The wheel of a small balancing robot needs a rim that carries a rubber tyre on a 12 mm hexagon drive; lengths here are from the hexagon's end face, outwards positive. The hexagon reaches back 7 mm to a neck 11.5 mm across, the motor bracket stands at −19 mm, and an M4 × 10 screw with a 7 mm head must screw 7.5 mm into the drive. The tyre's middle plane is at +3.5 mm, its two beads have a 50 mm bore, are 2.5 mm thick and measure 22 mm over their outer sides, its side walls close in at 54.2 mm diameter, and a foam ring of 50 mm bore, 14 mm wide, lies between the beads. The load is 25 N and 0.3 N·m, and 6,000 are made a year.

At 6,000 a year, with spokes and a socket in one piece, the rim is injection moulded in ABS. The mould opens along the axle, and two slides form the bead grooves.

The barrel is 26 mm wide with 54 mm lips. Each bead sits in a groove 2.6 mm wide on a 50 mm seat, between the lip and a low rib. The ribs leave 14.2 mm for the foam.

The hexagon socket is 12.15 mm across flats and 5 mm deep, with half a degree of draft. A 2.5 mm web behind it leaves the screw its 7.5 mm of thread. The head sits in a recess.

Ten spokes sweep from the sunken nave out to the lip. They are only about 2 to 3.3 mm wide, to limit sink marks, but nearly 8 mm deep halfway out, which makes them stiff against side loads.

The part in build123d (millimetres):

```python
"""Rim. z = 0 is its inner face and z points outwards; the hexagon's end face lies at z = 9.5."""

from build123d import *

DRAFT = 1
LEAD_IN = 0.3
RIM_W, LIP_R, BEAD_R = 26, 27, 25
LIP_T, BEAD_W, RIB_T, RIB_R, GROOVE_R = 2, 2.6, 1.2, 26.5, 0.5
BARREL_R, MOUTH_R, STEP_R, STEP_H = 23.3, 25, 24, 1
SOCKET_FROM, HEX_DEPTH, HEX_FIT, HEX_BOSS_AF = 4.5, 5, 12.15, 15
WEB_T, SCREW_HOLE, RECESS_R, NAVE_R, NAVE_H, NAVE_BACK_R = 2.5, 4.2, 4.7, 6.6, 14.2, 9
SPOKES, SPOKE_ROOT_W, SPOKE_TIP_W, SPOKE_DRAFT = 10, 2, 3.8, 0.75
SPOKE_FRONT = [(NAVE_R, NAVE_H), (15, 21.8), (23, RIM_W)]
SPOKE_BACK = [(NAVE_BACK_R, 8), (15, 14), (BARREL_R, 18.5)]
HEX_FLOOR = SOCKET_FROM + HEX_DEPTH


def section(points):
    """A half section (radius, height), to be revolved about z."""
    with BuildSketch(Plane.XZ) as half:
        with BuildLine():
            Polyline(*points, close=True)
        make_face()
    return half.sketch


lean = 0.1
groove = [(LIP_R, LIP_T - lean), (BEAD_R, LIP_T), (BEAD_R, LIP_T + BEAD_W), (RIB_R, LIP_T + BEAD_W + lean),
          (RIB_R, LIP_T + BEAD_W + RIB_T), (BEAD_R, LIP_T + BEAD_W + RIB_T + lean)]
top = HEX_FLOOR + WEB_T
with BuildPart() as rim:
    # One spoke: a drafted wedge, trimmed to the dish
    with BuildSketch(Plane.XY.offset(SPOKE_BACK[0][1] - 1)):
        Polygon((NAVE_R - 1, -SPOKE_ROOT_W / 2), (MOUTH_R + 1, -SPOKE_TIP_W / 2), (MOUTH_R + 1, SPOKE_TIP_W / 2), (NAVE_R - 1, SPOKE_ROOT_W / 2), align=None)
    extrude(amount=RIM_W, taper=SPOKE_DRAFT)
    with BuildSketch(Plane.XZ):
        with BuildLine():
            ThreePointArc(*SPOKE_FRONT)
            Polyline(SPOKE_FRONT[-1], (MOUTH_R + 1, RIM_W), (MOUTH_R + 1, RIM_W - STEP_H), (STEP_R, RIM_W - LIP_T), (STEP_R, SPOKE_BACK[-1][1]), SPOKE_BACK[-1])
            ThreePointArc(*SPOKE_BACK)
            Polyline(SPOKE_BACK[0], (NAVE_R, HEX_FLOOR + 1), SPOKE_FRONT[0])
        make_face()
    revolve(axis=Axis.Z, mode=Mode.INTERSECT)
    spoke = rim.part
    with PolarLocations(0, SPOKES):
        add(spoke)
    # Barrel, with a stepped lip outside and a groove for each bead
    with BuildSketch(Plane.XZ) as barrel:
        Polygon((MOUTH_R, 0), (LIP_R - LEAD_IN, 0), (LIP_R, LEAD_IN), *groove, *[(r, RIM_W - z) for r, z in groove[::-1]],
                (LIP_R, RIM_W - LEAD_IN), (LIP_R - LEAD_IN, RIM_W), (MOUTH_R, RIM_W), (MOUTH_R - 0.4, RIM_W - STEP_H), (STEP_R, RIM_W - STEP_H),
                (BARREL_R + 0.1, RIM_W - 2.5), SPOKE_BACK[-1], (BARREL_R + 0.3, LIP_T), align=None)
        fillet([v for v in barrel.vertices() if STEP_R + lean < v.X < BEAD_R + lean and LEAD_IN < v.Y < RIM_W - LEAD_IN], GROOVE_R)
    revolve(axis=Axis.Z)
    # Nave, with the screw's recess and the hexagon socket
    revolve(section([(SCREW_HOLE / 2, SPOKE_BACK[0][1]), SPOKE_BACK[0], (NAVE_BACK_R - 0.3, HEX_FLOOR + 0.5), (NAVE_R + 0.3, top), (NAVE_R, NAVE_H),
                     (RECESS_R + 0.2, NAVE_H), (RECESS_R, top), (SCREW_HOLE / 2, top)]), Axis.Z)
    with BuildSketch(Plane.XY.offset(SPOKE_BACK[0][1])):
        RegularPolygon(HEX_BOSS_AF / 2, 6, major_radius=False)
    extrude(amount=SOCKET_FROM - SPOKE_BACK[0][1], taper=DRAFT)
    with BuildSketch(Plane.XY.offset(HEX_FLOOR)):
        RegularPolygon(HEX_FIT / 2, 6, major_radius=False)
    extrude(amount=-HEX_DEPTH, taper=-DRAFT / 2, mode=Mode.SUBTRACT)
    chamfer(rim.faces().filter_by(Plane.XY).sort_by(Axis.Z)[1].inner_wires()[0].edges(), LEAD_IN)

result = rim.part
```
